Under a drone's landing pad, two cheeks hold the tether's guides; this is the right one. Datum: x and y from the pad's centre, y rearward, z from the ground, mm. Inner face x40.
- Floor top z11.5: M5 threads at x20, y-215/±70.
- Spacer pins, M4 (y, z): (-161.4, 119.6), (-114.3, 106.3), (-236, 97.2), (2, 60). The second is a stop that takes up to 400 N, shared with the other cheek.
- Tension arm's pivot (-140, 140): bush 12 outside. Angle sensor outside the cheek: M3 threads at y-159/-121, z140.
- Eyelet plate, 4 thick, its tenon 8 high: centre (-60, 33).
- Docking switch, M8 body: (-70, 108.5). Over it the pad sinks to z118.5.
- Behind the eyelet the tether fans out, from x0 at (-62, 33) to x±73 at (200, 56), and must pass over the cheek.
- 100 a year; wet.

Pivot, stops and eyelet must agree with the opposite cheek, so they all go into one laser-cut outline, in 4 mm 5052. The foot is folded inward, 36 mm wide, where it takes no floor outside the guides. Its three M5 threads are clinch nuts.

The top edge follows what moves above it. It rises to z = 156 mm round the pivot, drops to 117.5 mm at the switch, 1 mm under the sunken pad, and falls to z = 34 mm at the rear end. There the outermost tether run just reaches the cheek, and passes some 10 mm above it.

The eyelet plate's tenon fits a slot of 4.3 x 8.3 mm, so it needs no screws. The pivot's 12 mm seat is reamed after folding, since a lasered hole is too rough for a pressed bush. The sensor's two M3 threads are tapped in the same jig.

The model, in build123d:

```python
"""Right guide plate."""

from build123d import *

UP = (0, 0, 1)
DOWN = (0, 0, -1)
RIGHT = (1, 0, 0)
REAR = (0, 1, 0)
SIDES = (-1, 1)
CLEAR = {3: 3.4, 4: 4.5, 5: 5.5, 6: 6.6, 8: 9}  # ISO 273 medium
CLINCH_HOLE = {4: 5.4, 5: 6.4}  # self-clinching nuts
T, BEND_R = 1.5, 1.5  # skin and its inner bend radius
PLATE_T, PLATE_R = 4, 5  # winch and guide plates
FOOT_H = 10
FLOOR = FOOT_H + T
RIM_END, MITRE, MITRE_GAP = 5, 22.5, 1.6  # for mitred flanges, of which this plate has none
DRUM_Y = 352
DRUM_Z = 150
WINCH_FOOT = 36
PROBE_D = 8
PIN_D = 10
GUIDE_X, GUIDE_Z, GUIDE_YS = 40, 82, (-31.5, 36)
PIVOT_Y = -140
PIVOT_Z = 140
LEVER_W = 18
LEVER_X = -17
LEVER_SWING = 36
GUIDE_KEEPER_YZ = (2, 60)
FAIRLEAD_Y = -62
FAIRLEAD_Z = 33
TENON_H = 8
STOP_RS = (26, 40)
PEG_R = 45
SPRING_PIN_Y = -236
PAD_POST_XY = 70
PAD_TRAVEL = 22
CARRIER_Z = 140.5
PAD_COLLAR = (26, 14)
BUSH_WALL = 1


def at(point, way=UP, x_way=None):
    """The place at a point with its z along a way."""
    return Location(Plane(origin=point, z_dir=way, x_dir=x_way))


def pattern(w, h):
    return [(x, y) for x in sorted({-w / 2, w / 2}) for y in sorted({-h / 2, h / 2})]


def spots(place, points, z=0):
    return [place * Pos(x, y, z) for x, y in points]


def underneath(points, z=FOOT_H):
    return [at((x, y, z), DOWN, RIGHT) for x, y in points]


GUIDE_FEET = underneath([(s * 20, y) for y in (-215, -PAD_POST_XY, PAD_POST_XY) for s in SIDES])


def on_axle(x, y=DRUM_Y, z=DRUM_Z, way=RIGHT):
    """A place on an axis across the box, with its own x upward."""
    return at((x, y, z), way, UP)


LEVER_AT = on_axle(LEVER_X, PIVOT_Y, PIVOT_Z) * Rot(0, 0, 180 - LEVER_SWING / 2)
STOP_YZ = [tuple((LEVER_AT * Rot(0, 0, turn) * Pos(r, s * (LEVER_W + PIN_D) / 2)).position)[1:] for s, r, turn in zip(SIDES, STOP_RS, (0, LEVER_SWING))]
PEG_YZ = tuple((LEVER_AT * Pos(PEG_R, 0)).position)[1:]
PIN_YZ = [*STOP_YZ, (SPRING_PIN_Y, PEG_YZ[1]), GUIDE_KEEPER_YZ]
FAIRLEAD_AT = at((0, FAIRLEAD_Y, FAIRLEAD_Z), REAR, RIGHT)
GUIDE_OUT = GUIDE_X + PLATE_T
PIN_SCREWS = [on_axle(s * GUIDE_OUT, y, z, (s, 0, 0)) for s in SIDES for y, z in PIN_YZ]
POT_AT, POT_XY = on_axle(GUIDE_OUT, PIVOT_Y, PIVOT_Z), pattern(0, 38)
DOCKED_Y, DOCKED_Z = -PAD_POST_XY, CARRIER_Z - PAD_TRAVEL - PAD_COLLAR[1] + PROBE_D / 2  # the switch sees a sleeve's collar at the end of the stroke


def holes(places, d, depth=12):
    with Locations(*places):
        Cylinder(d / 2, 2 * depth, mode=Mode.SUBTRACT)


def outline(points, radius=0, plane=Plane.XY):
    with BuildSketch(plane) as sketch:
        Polygon(*points, align=None)
        if radius:
            fillet(sketch.vertices(), radius)
    return sketch.sketch


def fold(corner, outward, way, width, leg, relief=False, t=T, r=BEND_R, mitred=False):
    """A flange on the sheet that is being built. corner: middle of the outer edge; outward: along the sheet to that edge; way: where the flange points."""
    plane = Plane(origin=corner, x_dir=outward, z_dir=Vector(outward).cross(Vector(way)))
    out = r + t
    with Locations(Location(plane)):
        with Locations((-out, t / 2)):
            Box(out + 1, t + 0.2, width, align=(Align.MIN, Align.CENTER, Align.CENTER), mode=Mode.SUBTRACT)
        if relief:
            with Locations(*[(-out - t / 2, t / 2, s * (width + t) / 2) for s in SIDES]):
                Box(out + t, t + 0.2, t, align=(Align.MIN, Align.CENTER, Align.CENTER), mode=Mode.SUBTRACT)
    with BuildSketch(plane) as section:
        with BuildLine():
            CenterArc((-out, out), out, -90, 90)
            CenterArc((-out, out), r, -90, 90)
            Polyline((0, out), (0, leg), (-t, leg), (-t, out))
            Line((-out, 0), (-out, t))
        make_face()
    flange = extrude(section.sketch, width / 2, both=True, mode=Mode.PRIVATE)
    for s in SIDES if mitred else ():
        cut = Location(plane) * Pos(0, 0, s * (width / 2 + RIM_END - MITRE_GAP / 2)) * Rot(90 - s * (90 + MITRE), 0, 0)
        flange = split(flange, Plane(cut), Keep.BOTTOM, Mode.PRIVATE)
    add(flange)


def guide_plate(s):
    """The cheek at s * GUIDE_X, with its foot folded inward."""
    front, rear, low, high = SPRING_PIN_Y - 12, PAD_POST_XY + 12, GUIDE_Z + 16, PIVOT_Z + 16
    tail = [(rear, 34), (GUIDE_YS[1] + 22, 40), (GUIDE_YS[1] + 14, low)]  # under the tether, as the level wind swings it aside
    ear = [(DOCKED_Y + 22, low), (DOCKED_Y + 9, DOCKED_Z + 9), (DOCKED_Y - 20, DOCKED_Z + 9)]
    edge = [(front, FLOOR), (rear, FLOOR), *tail, *ear, (-108, high), (-172, high), (front, PEG_YZ[1] + 12)]
    plane = Plane.YZ.offset(s * GUIDE_X)
    with BuildPart() as plate:
        extrude(outline(edge, plane=plane), PLATE_T, dir=(s, 0, 0))
        extrude(outline([(-218, 38), (-82, 38), (-82, 80), (-140, 92), (-218, 92)], 8, plane), PLATE_T, dir=(s, 0, 0), mode=Mode.SUBTRACT)
        fold((s * GUIDE_OUT, (front + rear) / 2, FLOOR), DOWN, (-s, 0, 0), rear - front, WINCH_FOOT, t=PLATE_T, r=PLATE_R)
        with Locations(FAIRLEAD_AT * Pos(0, 0, PLATE_T / 2)):
            Box(2 * GUIDE_OUT, TENON_H + 0.3, PLATE_T + 0.3, mode=Mode.SUBTRACT)
        holes(GUIDE_FEET, CLINCH_HOLE[5], 7)
        holes(PIN_SCREWS, CLEAR[4], 5)
        holes([on_axle(0, PIVOT_Y, PIVOT_Z)], PIN_D + 2 * BUSH_WALL, GUIDE_OUT)
    return plate.part


with BuildPart() as plate:
    add(guide_plate(1))
    holes(spots(POT_AT, POT_XY), 3, 5)
    holes([on_axle(GUIDE_X, DOCKED_Y, DOCKED_Z)], PROBE_D + 0.2, 5)

result = plate.part
```
